Four of these hold the plate of a turning camera head above a robot's deck. The deck's top and the plate's underside are 101 mm apart and must stay parallel. From the head's axis the posts stand at (±64, -48) and (±64, 77) mm.

The deck is 5 mm thick with a 1 mm sealing washer under each screw head, the plate is 10 mm thick, and both have 6.6 mm holes for M6 screws. When someone leans on a camera with 150 N, the worst post sees about 160 N sideways and 300 N along its length. The space is dry but may sweat, from -20 to 50 °C. That makes 600 a year.

Equal length matters most, since four unequal posts would tilt the plate. I take 16 mm round 6061-T6 bar and face both ends to 101 mm on the lathe; the diameter stays as drawn.

Held at both ends, a post bends with 160 × 50.5 = 8.1 N m. At the tapped end, where a 6 mm hole is missing from the section, that is about 21 MPa, plus 2 from the axial load. The alloy yields near 240. Sideways the post gives by 160 × 101³/(12 × 70,000 × 3,217) = 0.06 mm.

Each end has an M6 thread 13 mm deep. A 16 mm screw below, through deck and washer, and a 20 mm one above, through the plate, both reach 10 mm into the post. The ends have 0.5 mm chamfers round their rims so that no burr lifts the faces there. On a sharp thread mouth the tap can raise a burr that does the same, so both mouths are countersunk to 6.6 mm at 90° before tapping. That is as wide as the holes in deck and plate, so it costs no bearing face, and it leaves over 9 mm of thread engaged. Both ends are alike, so a post can't be fitted upside down.

CAD program (build123d, mm):

```python
"""Pan post."""

import math
from build123d import *

PITCH = {2: 0.4, 3: 0.5, 4: 0.7, 5: 0.8, 6: 1, 8: 1.25, 12: 1.75}
FOAM_GAP = 2
ON_BASE = (Align.CENTER, Align.CENTER, Align.MIN)
DECK_Z = 475
BAND_T = 4
DECK_TOP = DECK_Z - BAND_T - FOAM_GAP
PAN_PLATE_Z = 570
POST_D = 16
POST_THREAD = 13
POST_SINK = 6.6  # countersunk before tapping, as wide as the screw holes in deck and plate


def path(corners, close=False):
    """Lines through corners (x, y), rounded where a corner has a radius as its third number."""
    points, ends = [Vector(*c[:2]) for c in corners], []
    for k, (corner, p) in enumerate(zip(corners, points)):
        if len(corner) < 3 or not corner[2]:
            ends.append((p, None, p))
            continue
        a, b = (points[k - 1] - p).normalized(), (points[(k + 1) % len(points)] - p).normalized()
        half = math.acos(a.dot(b)) / 2
        leg = corner[2] / math.tan(half)
        ends.append((p + a * leg, p + (a + b).normalized() * corner[2] * (1 / math.sin(half) - 1), p + b * leg))
    edges = []
    for k, (start, mid, end) in enumerate(ends):
        if mid is not None:
            edges.append(Edge.make_three_point_arc(start, mid, end))
        onward = ends[(k + 1) % len(ends)][0]
        if (close or k + 1 < len(ends)) and (onward - end).length > 1e-6:
            edges.append(Edge.make_line(end, onward))
    return Wire(edges)


def area_of(corners):
    return sum(a[0] * b[1] - a[1] * b[0] for a, b in zip(corners, [*corners[1:], corners[0]])) / 2


def outline(corners):
    """The face inside a closed path."""
    return Face(path(corners if area_of(corners) > 0 else corners[::-1], close=True))


def drill(plane, points, diameter, depth, sink=0, point=False):
    """Holes into the piece being built, from the plane downward; sink: a 90 degree countersink; point: the drill's cone."""
    r = diameter / 2
    mouth = [(sink / 2, 0), (r, r - sink / 2)] if sink else [(r, 0)]
    tool = Solid.revolve(Plane.XZ * outline([(0, 0), *mouth, (r, -depth), (0, -depth - 0.364 * r * point)]), 360, Axis.Z)
    add([tool.moved(plane.location * Pos(*p)) for p in points], mode=Mode.SUBTRACT)


def tapped(plane, points, size, depth, sink=0):
    """Blind threads, with the core hole three pitches deeper; sink: a 90 degree countersink."""
    drill(plane, points, size, depth, sink)
    drill(plane, points, size - PITCH[size], depth + 3 * PITCH[size], point=True)


def level(z):
    return Plane.XY.offset(z)


def under(z):
    """The plane at z that looks down; its x is the piece's, its y is reversed."""
    return Plane((0, 0, z), (1, 0, 0), (0, 0, -1))


length = PAN_PLATE_Z - DECK_TOP
with BuildPart() as part:
    Cylinder(POST_D / 2, length, align=ON_BASE)
    chamfer(part.edges().filter_by(GeomType.CIRCLE), 0.5)
    tapped(level(length), [(0, 0)], 6, POST_THREAD, POST_SINK)
    tapped(under(0), [(0, 0)], 6, POST_THREAD, POST_SINK)

result = part.part
```
